At the bottom of a gantry's ram, this shaft turns the tool and carries all of its weight. Heights are from the lower face of its only bearing, a double-row ball bearing of 25 × 52 × 20.6 mm. The case around it ends 3 mm below that face.

Above the bearing come a spacer, then a toothed pulley with a 25 mm bore from 27 to 47 mm, then a slotted M25 × 1.5 nut, 7 mm high. There is room up to 58 mm. The lower end must offer an ISO 9409-1-63-4-M6 tool face. The tool's lead, with a plug 11 mm across, passes through the middle.

The pulley brings up to 18 N m. A 50 kg load, 0.42 m below the bearing, is accelerated sideways at 4 m/s². 50 a year.

The load tilts the shaft with 50 × 4 × 0.42 = 84 N m. A 25 mm seat with a 14 mm bore for the plug has a section modulus of 1,380 mm³, so it sees about 61 MPa. C45 carries that easily.

Flange and shaft are turned as one piece, so the tool face runs true to the bearing seat. The flange is 80 mm across and 12 mm thick, with a 40 mm recess, four M6 threads and a dowel hole on the 63 mm circle. It clears the case by 1 mm. A 32 mm collar above it supports the bearing's inner ring, and the nut clamps ring, spacer and pulley in one stack.

The usual 8 mm key would cut 4 mm deep and leave 1.5 mm of wall over the bore. A 4 × 4 × 14 mm key needs 2.5 mm and leaves 3 mm. A relief groove lets the thread run out, and the seats are ground.

CAD program (CadQuery, mm):

```python
"""Wrist shaft."""

import math
import cadquery as cq

LEAD_IN = 0.5
SLIP = 0.03  # off the shaft of a slip or running fit
BEARING_PRESS = 0.01


def polar(r, angle):
    return r * math.cos(math.radians(angle)), r * math.sin(math.radians(angle))


def bolt_circle(d, first=45):
    return [polar(d / 2, first + 90 * k) for k in range(4)]


SHAFT = 25
COLLAR = 32
SEAT_D = SHAFT + BEARING_PRESS  # k5
PULLEY_W = 20
TOOL_D, TOOL_CIRCLE, TOOL_PILOT, TOOL_RECESS, TOOL_FLANGE_T, TOOL_GAP = 80, 63, 40, 6, 12, 1  # ISO 9409-1-63-4-M6
TOOL_HOLES, TOOL_DOWEL = bolt_circle(TOOL_CIRCLE, 0), polar(TOOL_CIRCLE / 2, 45)
THRUST_W = 20.6
THRUST_Z = 3
WRIST_FACE = -THRUST_Z - TOOL_GAP - TOOL_FLANGE_T  # places on the wrist's shaft are up from its bearing's lower face
WRIST_BORE = 14
WRIST_PULLEY_Z = 27
WRIST_SEAT = 46
WRIST_RELIEF = (22.7, 2.5)
WRIST_TOP = 56
SMALL_KEY = (14, 4, 4)
SMALL_KEY_SUNK = 2.5
SMALL_KEY_Z = WRIST_PULLEY_Z + PULLEY_W / 2


def keyseat(z, key, floor):
    """A cutter for a closed keyway on the +x side of a shaft, up from its floor."""
    return cq.Workplane("YZ", origin=(floor, 0, z)).slot2D(key[0], key[1], 90).extrude(key[2])


def make_wrist_shaft():
    back, neck = WRIST_FACE + TOOL_FLANGE_T, WRIST_SEAT + WRIST_RELIEF[1]
    shaft = (
        cq.Workplane("XY", origin=(0, 0, WRIST_FACE))
        .circle(TOOL_D / 2).extrude(TOOL_FLANGE_T)
        .faces(">Z").workplane().circle(COLLAR / 2).extrude(-back)
        .faces(">Z").workplane().circle(SEAT_D / 2).extrude(THRUST_W)
        .faces(">Z").workplane().circle((SHAFT - SLIP) / 2).extrude(WRIST_SEAT - THRUST_W)
        .faces(">Z").workplane().circle(WRIST_RELIEF[0] / 2).extrude(WRIST_RELIEF[1])
        .faces(">Z").workplane().circle(SHAFT / 2).extrude(WRIST_TOP - neck)  # M25 x 1.5
        .faces(">Z").edges().chamfer(2 * LEAD_IN)
        .faces(">Z").workplane().hole(WRIST_BORE)
        .faces("<Z").workplane().hole(TOOL_PILOT, TOOL_RECESS)
        .faces("<Z").edges().chamfer(LEAD_IN)
    )
    shaft = shaft.cut(keyseat(SMALL_KEY_Z, SMALL_KEY, SHAFT / 2 - SMALL_KEY_SUNK))
    return (
        shaft.copyWorkplane(cq.Workplane("XY", origin=(0, 0, back)))
        .pushPoints(TOOL_HOLES + [TOOL_DOWEL])
        .hole(6)  # four M6, and 6 H7 for the tool's dowel
    )


result = make_wrist_shaft()
```
